Under the front of a robotic mower's tub, one part must carry the front of the floating shell and the charging contacts, and stop the shell when it hits something. Millimetres: x from the centre line, y forward of the rear axle, z above the lawn.
- Tub underside at z 114, with bosses for 4.2 screws at (±25, 357) and (±80, 355).
- Two shell posts, feet 34 across, stand at z 114 on (±66, 404); each takes a 6.3 screw from below.
- Two contact strips, 12 wide, lie at z 114 on x ±13, each with a 2.9 screw at y 409. They bend down at y 424 and hang 11 mm.
- The shell's inner wall stands at about y 453 where x is 92. It must be stopped after 7 mm, with 91 N.
- Caster rollers swing below, up to z 90.
- When the mower is lifted by its shell, each post pulls up with up to 52 N.
- Wet, shaded. 30,000 a year.

Posts and contacts stand well ahead of the tub's screws, so the bracket is a cantilever and has to be stiff. Glass-filled nylon gives that in one moulding that also insulates the contacts.

It is a tray turned upside down: a 3.5 mm plate at z 114 with a rim 2.7 mm thick and 11 mm deep. A flat plate of that thickness would bend under the posts. Two ribs run fore and aft at x ±48. The lowest edge is at 103, above the rollers. Everything draws downward except the blind holes for the contact screws, which are cored from above, so the mould needs no slides.

Between the posts the front edge ends at y 424, where the contact strips bend down over it and have the rim behind them. Two bosses take their screws.

Outside the contacts, two hollow horns 10 mm wide reach forward to about y 446 at x 92. There they meet the shell's wall after 7 mm, so the 91 N go into the plate and not into the posts.

CAD program (CadQuery, mm):

```python
"""Nose bracket. Carries the front posts and the charging contacts. Its two horns stop the shell after 7 mm and take the drive's thrust.
Origin on the lawn under the middle of the axle, z up; forward is -y, so the brief's y values are negative here."""

from math import radians, tan
import cadquery as cq

PILOT = {2.2: 1.7, 2.9: 2.3, 3.5: 2.8, 4.2: 3.3, 4.8: 3.8, 6.3: 4.8}  # cored holes for thread-forming screws
CLEAR = {2.2: 2.4, 2.9: 3.2, 3: 3.4, 3.5: 3.9, 4: 4.5, 4.2: 4.6, 4.8: 5.3, 6.3: 6.8}


def both(points):
    """The points of the left side and their mirror images."""
    return [(side * p[0], *p[1:]) for p in points for side in (1, -1)]


def whole(half):
    """An outline from its left half."""
    return [*half, *((-p[0], *p[1:]) for p in half[::-1] if p[0])]


def outline(points, z):
    """A closed wire at the height z; the third number of a point is its corner radius."""
    wire = cq.Wire.makePolygon([cq.Vector(x, y, z) for x, y, _ in points], close=True)
    for x, y, r in points:
        corner = cq.Workplane(obj=wire).vertices(cq.selectors.NearestToPointSelector((x, y, z)))
        wire = wire.fillet2D(r, corner.vals())
    return cq.Workplane(obj=wire).toPending()


def pins(points, d, root, tip, draft=0.6):
    """Round bosses or cored holes, d across at the tip and wider toward the root."""
    length = abs(root - tip)
    cone = cq.Solid.makeCone(
        d / 2,
        d / 2 + length * tan(radians(draft)),
        length,
        cq.Vector(0, 0, tip),
        cq.Vector(0, 0, 1 if root > tip else -1),
    )
    return cq.Workplane("XY").pushPoints(points).eachpoint(lambda loc: cone.moved(loc))


POSTS = both([(96, 64, 105), (66, -404, 114)])
WALL = 3.5
FLOOR_Z = 114
NOSE_SCREWS = both([(25, -357), (80, -355)])
CONTACT_Y = -424
CONTACT_X = 13
CONTACT_SCREW_Y = -409
NOSE_PLAN = whole([(98, -346, 6), (98, -444.5, 3.5), (88, -447, 3.5), (87, CONTACT_Y, 4)])

part = outline(NOSE_PLAN, FLOOR_Z).extrude(-11, taper=1)
part = part.cut(
    outline(NOSE_PLAN, FLOOR_Z - 11).offset2D(-2.7, "intersection").extrude(11 - WALL, taper=1)
)

ribs = (
    cq.Workplane("XY", origin=(0, -385, FLOOR_Z - 1))
    .pushPoints(both([(48, 0)]))
    .rect(2 * 1.1, 75)
    .extrude(-9, taper=0.5)
)
part = part.union(ribs)

contact_screws = both([(CONTACT_X, CONTACT_SCREW_Y)])
part = part.union(pins(contact_screws, 6.2, FLOOR_Z - 1, FLOOR_Z - 11))
part = part.cut(pins(contact_screws, PILOT[2.9], FLOOR_Z + 1, FLOOR_Z - 9.6))

for points, size in ((NOSE_SCREWS, 4.2), ([p[:2] for p in POSTS[2:]], 6.3)):
    part = part.cut(pins(points, CLEAR[size], FLOOR_Z - 5, FLOOR_Z + 1))

result = part
```
